Inside an aluminium beam, an M10 x 16 cone-point screw has to press on a 9.9 mm pin and pull it along with about 4,900 N; this part holds the screw's thread and passes that force to the beam. It drops into a 15 mm hole in the beam's side, and from that side face the pin crosses at 20 mm depth, the screw's tip stops at 16.4 mm, and the hole ends at 29.5 mm on a ledge whose top lies 5.5 mm below the hole's axis, with open space above it. The pin arrives later from the beam's end, unseen, so the part must already sit at nearly the right depth and angle; 800 a year are needed.

Nobody can see the pin enter, so the barrel has to find its own position. It is 14.9 mm in diameter and 32.5 mm long, and its last 3.5 mm has a flat 5.2 mm from the axis. The flat slides over the ledge with 0.3 mm of play and sets the angle. The shoulder where it begins stops on the ledge with the barrel 0.5 mm too deep, and the pin then draws it out flush.

The cross hole is 10 mm, centred 20 mm from the outer face. An M10 thread runs 18 mm in, so it breaks into the cross hole and supports the screw right up to the pin.

Free-cutting steel suits a part that is turned, drilled and tapped from bar. The flat is milled first and then locates the barrel for the cross hole, which keeps the two parallel. It is zinc plated.

CAD program (FreeCAD, mm):

```python
"""Anchor barrel. Its outer face, flush with the beam's side, is on z = 0; the pin passes along x, and the flat looks toward -y."""

import FreeCAD as App
import Part
from FreeCAD import Vector

HEIGHT = 251
WIDTH = 80  # of beam, end plates and heads
LEAD = 0.5  # lead-in chamfer of bores and shaft ends
TAP_DRILL = {4: 3.3, 5: 4.2, 6: 5, 8: 6.8, 10: 8.5}
BEAM_H = 200
GRID = 40  # pitch of slots and core holes
SLOT_WALL = 2.8
DUCT_H = 8.4
CORE_Y = GRID / 2
CORE_Z = [GRID / 2 + GRID * k for k in range(BEAM_H // GRID)]
BARREL_D = 14.9
BARREL_SEAT, BARREL_L, BARREL_THREAD = 29.5, 32.5, 18  # depth of its hole, its length and its thread
BARREL_SHOULDER = BARREL_SEAT - 0.5  # it stops on the hole's floor a little too deep, and the pin's nose draws the cross hole into line
BARREL_FLAT_PLAY = 0.3  # a flat beyond the shoulder lies over the ledge, which is the roof of a duct in the beam, and clocks the cross hole within 4 degrees
ANCHOR_HOLE = 10
HEAD = 99
AXIS_Z = HEIGHT - HEAD / 2
WINDOW_OFF = 34
DUCT_Z = AXIS_Z - WINDOW_OFF
BARREL_FLAT = CORE_Z[-1] - (DUCT_Z + DUCT_H / 2 + SLOT_WALL) - BARREL_FLAT_PLAY  # from the barrel's axis

barrel = Part.makeCylinder(BARREL_D / 2, BARREL_L, Vector(0, 0, -BARREL_L))
barrel = barrel.makeChamfer(LEAD, [e for e in barrel.Edges if isinstance(e.Curve, Part.Circle)])

barrel = barrel.cut(Part.makeCylinder(TAP_DRILL[10] / 2, BARREL_L + 2, Vector(0, 0, -BARREL_L - 1)))
barrel = barrel.cut(Part.makeCylinder(10 / 2, BARREL_THREAD + 1, Vector(0, 0, -BARREL_THREAD)))

cross_hole = Part.makeCylinder(
    ANCHOR_HOLE / 2, 2 * BARREL_D, Vector(-BARREL_D, 0, CORE_Y - WIDTH / 2), Vector(1, 0, 0)
)
barrel = barrel.cut(cross_hole)

flat = Part.makeBox(
    BARREL_D, BARREL_D, BARREL_L,
    Vector(-BARREL_D / 2, -BARREL_FLAT - BARREL_D, -BARREL_SHOULDER - BARREL_L),
)
barrel = barrel.cut(flat)

result = barrel.removeSplitter()
Part.show(result)
```
